A filament feeder sits on the outside of a printer's rear panel, and its mechanism needs a lid. The lid keeps a lever, its idler pin and a spring in their chamber, and fingers out of the drive wheel.

Take the motor's axis at the panel's outer face as datum, z outward. The open housing ends at z = 16. Its outline runs from x = -47 to 21 and y = -21 to 30, with 5 mm corners. The motor's 5 mm shaft turns and ends at z = 18. The idler pin ends at 15.7 and the lever's hub at 15.8. The motor is behind the 6 mm panel; its four M3 threads are on a 31 mm square and only 4.5 mm deep, and they hold panel, housing and lid together.

The spring's force stays in the housing. Room temperature, 100 a year.

The lid carries almost no load, so the screws decide its thickness. Panel and housing take 22 mm. With a 4 mm lid, standard M3 x 30 screws reach 4 mm into the motor, just short of the threads' end at 4.5.

Its flat underside lies 0.3 mm above the idler pin and 0.2 mm above the lever's hub. Neither can work its way out, and the lever still swings freely. The shaft stands 2 mm into the lid, so there is a 7 mm hole round it, 1 mm clear on all sides.

The outline repeats the housing's, and a 1 mm chamfer breaks the outer edge where hands reach for the lever. I print it in PA12 powder; a mould for such a simple lid would never pay at 100 a year.

The model, in FreeCAD:

```python
"""Feeder cover. z = 0 is its underside, which lies on the housing at z = 16 from the panel's outer face."""

import FreeCAD as App
import Part
from FreeCAD import Vector

M3_CLEAR = 3.4
NEMA_HOLES = 31
NEMA_SHAFT = (5, 24)
NEMA_POINTS = [(x * NEMA_HOLES / 2, y * NEMA_HOLES / 2) for x in (-1, 1) for y in (-1, 1)]
FEEDER = ((-47, 21), (-21, 30), 16)  # the idler lies toward -x
FEEDER_COVER_T = 4


def window(x, y, radius, height):
    box = Part.makeBox(x[1] - x[0], y[1] - y[0], height, Vector(x[0], y[0], 0))
    corners = [e for e in box.Edges if e.BoundBox.ZLength > height / 2]
    return box.makeFillet(radius, corners)


def holes(d, points, height):
    return [Part.makeCylinder(d / 2, height + 2, Vector(x, y, -1)) for x, y in points]


cover = window(*FEEDER[:2], 5, FEEDER_COVER_T)
top_edges = [e for e in cover.Edges if e.CenterOfMass.z > FEEDER_COVER_T - 0.01]
cover = cover.makeChamfer(1, top_edges)
cover = cover.cut(holes(M3_CLEAR, NEMA_POINTS, FEEDER_COVER_T))
cover = cover.cut(holes(NEMA_SHAFT[0] + 2, [(0, 0)], FEEDER_COVER_T))

result = cover
Part.show(result)
```
